Inside a dry underwater camera housing, a small servo pans the camera head. Design the seat that carries this servo from the housing's rear wall.

Datum: the pan axis, upright, at the level of the servo's foot.
- Servo: foot 20 x 34 mm, the long side fore and aft, with two M3 threads 11 mm ahead of and behind the axis, screwed from below.
- Rear wall: flat, 111 mm behind the axis, with two M4 threads 15 mm to each side and 15 mm above the datum.
- The housing's bore is 158 mm, and its centre line runs fore and aft 70 mm above the datum. Seat and screw heads must clear it.
- Load: about 0.2 kg of servos and camera.
- The air is dry. Four are needed a year.

With 0.2 kg at 111 mm the root sees only 0.22 N m, so space and stiffness decide the shape, not strength. The bore curves up on both sides just below the servo.

I make an L in one piece of sintered PA12: a 5 mm floor under the servo with a rib along each side edge, and a 5 mm upright flange, 44 mm wide and 30 mm high, against the wall. At four a year it needs no tool, and the bend costs no extra step.

The floor's underside lies 75 mm below the bore's centre line. At 22 mm half width its corner is 78.2 mm from that line, so it clears the 79 mm radius by 0.8 mm. The M3 heads, 3 mm high, clear it by 0.95 mm as long as the floor is unloaded.

Forward the floor tapers to 20 mm, the servo's own width. At the root the floor alone, with 44 x 5² / 6 = 183 mm³, would keep the stress near 1 MPa.

A plain floor is too limp, though. With 1700 MPa for PA12 and 44 x 5³ / 12 = 458 mm⁴, 2 N at 106 mm from the flange would bend it by 2 x 106³ / (3 x 1700 x 458) = 1.0 mm, and the taper adds to that, so the M3 heads would touch the bore. So the floor has a rib 3 mm wide and 10 mm high on top along each side edge, from the flange to 3 mm behind the servo. The ribs bring the root to about 3600 mm⁴, eight times as much, and the same sum to 0.13 mm. With the taper, the bare end under the servo and the tilt at the front screw the sag is about 0.2 mm, which leaves the M3 heads about 0.7 mm. The ribs end 1.5 mm below the M4 heads.

CAD program (build123d, mm):

```python
"""Pan seat."""

from build123d import *

UP = (0, 0, 1)
AFT = (0, 1, 0)
BOTH = (-1, 1)
CLEAR = {3: 3.4, 4: 4.5, 5: 5.5, 6: 6.6, 8: 9, 10: 11, 12: 13.5, 16: 17.5}
CAMERA_L = 143
CAMERA_BACK = 32
SERVO_HOLES = 22
PAN_Z = -70
BRACKET_T = 5
RIB_W, RIB_H, RIB_Y = 3, 10, 20  # the ribs start 3 mm behind the servo
SEAT_SCREWS = [(s * 15, -55) for s in BOTH]
HANGING = (Align.CENTER, Align.CENTER, Align.MAX)


def outline(*corners):
    """A face through corners (x, y), rounded where they are (x, y, radius)."""
    with BuildSketch() as face:
        Polygon(*[c[:2] for c in corners], align=None)
        for x, y, radius in (c for c in corners if len(c) == 3):
            fillet(face.vertices().sort_by_distance((x, y, 0))[0], radius)
    return face.sketch


def facing(points, way):
    return [Plane(origin=p, z_dir=way).location for p in points]


def drill(points, way, d, depth):
    """Holes into a face that looks along way."""
    with Locations(*facing(points, way)):
        Cylinder(d / 2, depth, align=HANGING, mode=Mode.SUBTRACT)


back = CAMERA_L - CAMERA_BACK
root = back - BRACKET_T
rib_x = 10 + 12 * (RIB_Y + 17) / (root + 17)  # the floor's side edge where the ribs start
with BuildPart() as seat:
    extrude(outline((-10, -17), (10, -17), (22, back - BRACKET_T), (-22, back - BRACKET_T)), -BRACKET_T)
    with Locations((0, back, -BRACKET_T)):
        Box(44, BRACKET_T, 30, align=(Align.CENTER, Align.MAX, Align.MIN))
    for s in BOTH:  # ribs, which keep the servo's screw heads off the bore
        extrude(outline((s * (rib_x - RIB_W), RIB_Y), (s * rib_x, RIB_Y), (s * 22, root), (s * (22 - RIB_W), root)), RIB_H, dir=UP)
    drill([(0, s * SERVO_HOLES / 2, 0) for s in BOTH], UP, CLEAR[3], BRACKET_T)
    drill([(x, back, z - PAN_Z) for x, z in SEAT_SCREWS], AFT, CLEAR[4], BRACKET_T)

result = seat.part
```
